- Upright panel inside a control box, holding three circuit boards and a cell holder, about 0.2 kg, while plugs are pushed in by hand.
- Datum: the ground below the box's middle; across is to the right, seen from behind.
- Side walls: acrylic, 2.5 thick, inner faces 263 apart, with upright slots 30.3 × 2.8 centred 70 and 205 up.
- Front wall: 15.5 mm ahead of this part's mounting face.
- M3 spacer studs, 6 long, with nuts:
  - controller: −105 and −25 across, 163 and 217 up
  - converter: 16 and 74, 129 and 161 up
  - charger: 21 and 69, 191 and 219 up
- Cell holder: M3 screws at −18 and 74, 70 up.
- Warm, dry air; the boards want air on both sides. Weight matters.
- 20 a year.

Everything mounts on one plane, so the tray is a flat sheet: 2.5 mm acrylic, laser-cut, cemented into the side walls by two 30 mm tabs at each end. It is 263 mm wide and runs from 40 to 234 mm up, enough to hold every screw and leave air paths below and above.

Fourteen 3.4 mm holes take the studs and screws. The nuts go on the front side, where 13 mm is free, and a bead of epoxy holds them, as nobody can reach them once the box is closed.

Four windows take out about 48 g and let air reach the back of the controller. They lie between the rows of holes, so each board stands on continuous strips that lead to the edges, and a push on a plug does not land on a loose tongue. Their corners have 10 mm radii, because acrylic cracks from sharp ones.

The model, in OpenSCAD:

```openscad
// Tray.

$fn = 96;

THIN = 2.5;
PLAY = 0.3;  // of a tab in its slot
LEAD_IN = 0.8;  // chamfer at the corners of a tab
TAB = 30;  // usual width of a tab
M3_CLEAR = 3.4;
BOX_WIDE = 268;
INNER_WIDE = BOX_WIDE - 2 * THIN;
TRAY_LOW = 40;
TRAY_HIGH = 234;
TRAY_TABS = [70, 205];
TRAY_WINDOWS = [
    [[-72, 98], [84, 84]],
    [[-65, 190], [62, 54]],
    [[-5, 162], [24, 110]],
    [[101, 162], [30, 110]]
];  // middle and size
WINDOW_R = 10;
CONTROLLER = [90, 64];
CONTROLLER_AT = [-65, 190];
BOOST = [68, 42];
BOOST_AT = [45, 145];
CHARGER = [58, 38];
CHARGER_AT = [45, 205];
BOARD_INSET = 5;
HOLDER_AT = [28, 70];
HOLDER_SCREW_U = 46;

// A tab toward +y with chamfered corners; it stops short of the slot's depth.
module tab(reach) {
    c = min(LEAD_IN, reach / 3);
    top = reach - PLAY;
    polygon([
        [-TAB / 2, -PLAY],
        [TAB / 2, -PLAY],
        [TAB / 2, top - c],
        [TAB / 2 - c, top],
        [-TAB / 2 + c, top],
        [-TAB / 2, top - c]
    ]);
}

module rounded_rectangle(size, r) {
    offset(r = r)
        square([size[0] - 2 * r, size[1] - 2 * r], center = true);
}

function corner_holes(size) = [
    for (sx = [-1, 1], sy = [-1, 1])
        [sx * (size[0] / 2 - BOARD_INSET), sy * (size[1] / 2 - BOARD_INSET)]
];

function shifted(points, by) = [for (p = points) p + by];

BOARD_POSTS = concat(
    shifted(corner_holes(CONTROLLER), CONTROLLER_AT),
    shifted(corner_holes(BOOST), BOOST_AT),
    shifted(corner_holes(CHARGER), CHARGER_AT)
);
HOLDER_SCREWS = shifted([[-HOLDER_SCREW_U, 0], [HOLDER_SCREW_U, 0]], HOLDER_AT);

module tray() {
    linear_extrude(height = THIN)
        difference() {
            union() {
                translate([-INNER_WIDE / 2, TRAY_LOW])
                    square([INNER_WIDE, TRAY_HIGH - TRAY_LOW]);
                for (side = [-1, 1], z = TRAY_TABS)
                    translate([side * INNER_WIDE / 2, z])
                        rotate(-90 * side)
                            tab(THIN);
            }
            for (window = TRAY_WINDOWS)
                translate(window[0])
                    rounded_rectangle(window[1], WINDOW_R);
            for (p = concat(BOARD_POSTS, HOLDER_SCREWS))
                translate(p)
                    circle(r = M3_CLEAR / 2);
        }
}

tray();
```
